- The pin on which four forearm rods carry a robot's tool bracket.
- Datum: the bracket's middle plane. The bracket holds the pin in a 20 mm bore from -51 to +51 mm.
- On each side two bearings of 20 mm bore stand with their middles at 79.5 and 104.5 mm. Spacers fill the gaps, and the stack ends at 121.5 mm, where a washer and an M16 lock nut clamp it.
- Two M5 set screws in the bracket, at -35 and -25 mm, place the pin and keep it from turning.
- Worst load: an end-stop crash puts up to 8 kN on one of the outer bearings.
- The stack's length may come out slightly short.
- 40 a year.

Bending at the bracket's face settles the steel. At an outer bearing, 8 kN x 53.5 mm = 428 Nm, and a 20 mm pin has 785 mm³, so the stress is 545 MPa. That needs a strong alloy steel, so I take 42CrMo4, bought quenched and tempered: at this size it then yields at 750 MPa or more, while annealed bar would bend. It is turned and then ground to 19.98 mm, so that it pushes through bores and bearings.

The ground length is 239 mm and ends 2 mm inside each washer. With the 4 mm thread relief behind it, the nut can still clamp a short stack instead of running up against the shoulder. Each end has 23 mm of M16.

A flat 16 long and 1 deep, centred at -30, gives both set screws a square seat. They also hold the pin while the nuts are tightened. Centre holes in both ends serve the grinding.

The model, in FreeCAD:

```python
"""Wrist pin."""

import math
import FreeCAD as App
import Part
from FreeCAD import Vector

LEAD_IN, CENTRE_D = 0.5, 6  # chamfer at bores, spigots and shaft ends; centre holes
SLIP = 0.02  # taken off a shaft that is pushed through its bore
PIN_D = 20
DOUBLE_W = 16
SPACER_L = 9
PIN_THREAD, PIN_SHORT = 23, 2  # M16 end of a pin; its shoulder stays short of the washer
FLAT_L, FLAT_DEPTH, WRIST_FLAT = 16, 1, -30
RELIEF_W, RELIEF_D = 4, 13  # DIN 76 relief of an M16 thread
ROD_Y = 92  # planes of the forearm rods
WRIST_PAIR = DOUBLE_W + SPACER_L / 2  # the bearings of a left and a right eye, with one spacer between them, reach so far to each side of the rods' plane
WRIST_CLAMP = ROD_Y + WRIST_PAIR + SPACER_L

half = WRIST_CLAMP - PIN_SHORT
relief_end = half + RELIEF_W
end = relief_end + PIN_THREAD
pin_r, thread_r, relief_r = (PIN_D - SLIP) / 2, 16 / 2, RELIEF_D / 2

# For the tailstock and the grinder's centres, 60 degrees.
centre_depth = (CENTRE_D / 2 - 0.1) / math.tan(math.radians(30))

# The half section, as (radius, z), of a piece that is revolved about Z.
upper = [
    (0, end - centre_depth),
    (0.1, end - centre_depth),
    (CENTRE_D / 2, end),
    (thread_r - 1.5, end),
    (thread_r, end - 1.5),
    (thread_r, relief_end),
    (relief_r, relief_end),
    (relief_r, half),
    (pin_r - LEAD_IN, half),
    (pin_r, half - LEAD_IN),
]
lower = [(r, -z) for r, z in reversed(upper)]
points = [Vector(r, 0, z) for r, z in upper + lower]
section = Part.Face(Part.makePolygon(points + points[:1]))
pin = section.revolve(Vector(0, 0, 0), Vector(0, 0, 1), 360)

flat = Part.makeBox(2 * FLAT_DEPTH, PIN_D, FLAT_L,
                    Vector(PIN_D / 2 - FLAT_DEPTH, -PIN_D / 2, WRIST_FLAT - FLAT_L / 2))

result = pin.cut(flat)
Part.show(result)
```
